A construction toy needs a pivot pin that a child can fit, and later take out again, with a flat screwdriver. Five go into each toy: 300,000 a year.

Distances run inward from the host's face.

- Outside the face lies the moving part's eye: 5 mm bore, 4 mm thick, with 0.25 mm of play wanted on each side. It must turn freely and stay on.
- The host has a 4.8 mm bore, 2.9 deep. Behind it is a 1.1 mm wall with a round-ended slot, 4.7 × 2.7 mm. Behind that is a 5 mm round space, at least 1.6 mm deep.
- Worst load: 71 N across the pin at the eye's middle.
- It must not work loose as the eye swings to and fro.
- It should cost less than one US cent.

Starting from the slotted wall, the tip becomes a bar of 4.5 × 2.5 mm, 1.2 thick, on a 2.4 mm neck. It passes the slot, and a quarter turn locks it behind the wall. Crush ribs on the shank, 5.0 mm across in the 4.8 mm bore, keep it from turning back.

The shank runs on from eye to bore at nearly full size, so there is no weak step where bending is greatest. 71 N at 2.25 mm gives 160 N mm. On a 4.8 mm section of 10.9 mm³ that is 15 MPa, which ABS carries.

The journal is 4.85 mm in the 5 mm eye and 4.5 long, which gives the play asked for. An 8.4 mm head keeps the eye on, and its slot, 1.2 mm wide and deep, takes the screwdriver.

The pin is moulded lying down, parted along its axis. Bar, neck and slot then come out of two mould halves without side cores.

The part in FreeCAD (millimetres):

```python
"""Pivot pin. x runs inward from the underside of its head; the host's face is at x = 4.5."""

import math
import FreeCAD as App
import Part
from FreeCAD import Vector

DRAFT = 0.8
PLAY = 0.2  # off a running shaft
EASE, CRUSH = 0.05, 0.2  # a peg's shank is under its hole, and its four crush ribs are over it
LAND, TIGHT_LARGE = 1, 0.05  # only a short land at its root is over the hole all round; a thumb presses a peg home with about 45 N
END_PLAY = 0.25
PIVOT, EYE = 5, 4  # a pivot's eye: hole and thickness
JOURNAL = EYE + 2 * END_PLAY
SOCKET = PIVOT - PLAY
LOCK_SEAT, LOCK_WALL, LOCK_BAR, LOCK_SLOT = 2.9, 1.1, 1.2, 2.7  # a quarter-turn lock: its seat, the slotted wall, the bar behind it, and the slot's width

SLOPE = math.tan(math.radians(DRAFT))


def revolved(profile):
    """A solid about the x axis through (x, diameter)."""
    points = [Vector(x, d / 2, 0) for x, d in profile]
    face = Part.Face(Part.makePolygon(points + points[:1]))
    return face.revolve(Vector(0, 0, 0), Vector(1, 0, 0), 360)


def ribs(size, start, end):
    """Four crush ribs along x for a hole of this size, ramped at the end that enters first."""
    tip = (size + CRUSH) / 2

    def section(x, r):
        return Part.makePolygon([Vector(x, r, 0), Vector(x, 0, r), Vector(x, -r, 0), Vector(x, 0, -r), Vector(x, r, 0)])

    levels = [(start, tip), (end - 0.6, tip), (end, tip - CRUSH * math.sqrt(2))]
    return Part.makeLoft([section(x, r) for x, r in levels], True, True)


def lock_bar(length, width, x, thickness):
    """A lock's bar, which lies along y."""
    r = width / 2
    c = length / 2 - r
    wire = Part.Wire([
        Part.LineSegment(Vector(x, -c, -r), Vector(x, c, -r)).toShape(),
        Part.Arc(Vector(x, c, -r), Vector(x, c + r, 0), Vector(x, c, r)).toShape(),
        Part.LineSegment(Vector(x, c, r), Vector(x, -c, r)).toShape(),
        Part.Arc(Vector(x, -c, r), Vector(x, -c - r, 0), Vector(x, -c, -r)).toShape(),
    ])
    return Part.Face(wire).extrude(Vector(thickness, 0, 0))


def window(x0, y0, x1, y1, depth):
    """A cut right through along z, narrowest at the waist, where the mould's halves meet."""
    wires = []
    for z in (-depth, 0, depth):
        d = SLOPE * abs(z)
        wires.append(Part.makePolygon([
            Vector(x0 - d, y0 - d, z),
            Vector(x1 + d, y0 - d, z),
            Vector(x1 + d, y1 + d, z),
            Vector(x0 - d, y1 + d, z),
            Vector(x0 - d, y0 - d, z),
        ]))
    return Part.makeLoft(wires, True, True)


head = 8.4
head_length = 4.5
journal = JOURNAL

tight = SOCKET + TIGHT_LARGE
seat, neck = journal + LOCK_SEAT, LOCK_SLOT - 0.3
bar = seat + LOCK_WALL + EASE

# the head's end face and its underside are coned by the draft
pin = revolved([
    (-head_length, 0),
    (-head_length + SLOPE * (head - 1.6) / 2, head - 1.6),
    (0.8 - head_length, head),
    (-SLOPE * (head - tight) / 2, head),
    (0, tight),
    (journal + LAND, tight),
    (journal + LAND + 0.1, SOCKET - EASE),
    (seat - 0.2, SOCKET - EASE),
    (seat, SOCKET - 0.45),
    (seat, neck),
    (bar + 0.1, neck),
    (bar + 0.1, 0),
])
pin = pin.fuse(ribs(SOCKET, journal + 0.1, seat - 0.3)).removeSplitter()
pin = pin.fuse(lock_bar(SOCKET - 0.3, LOCK_SLOT - PLAY, bar, LOCK_BAR)).removeSplitter()

# the driver's slot
result = pin.cut(window(-head_length - 1, -0.6, -head_length + 1.2, 0.6, 6))
Part.show(result)
```
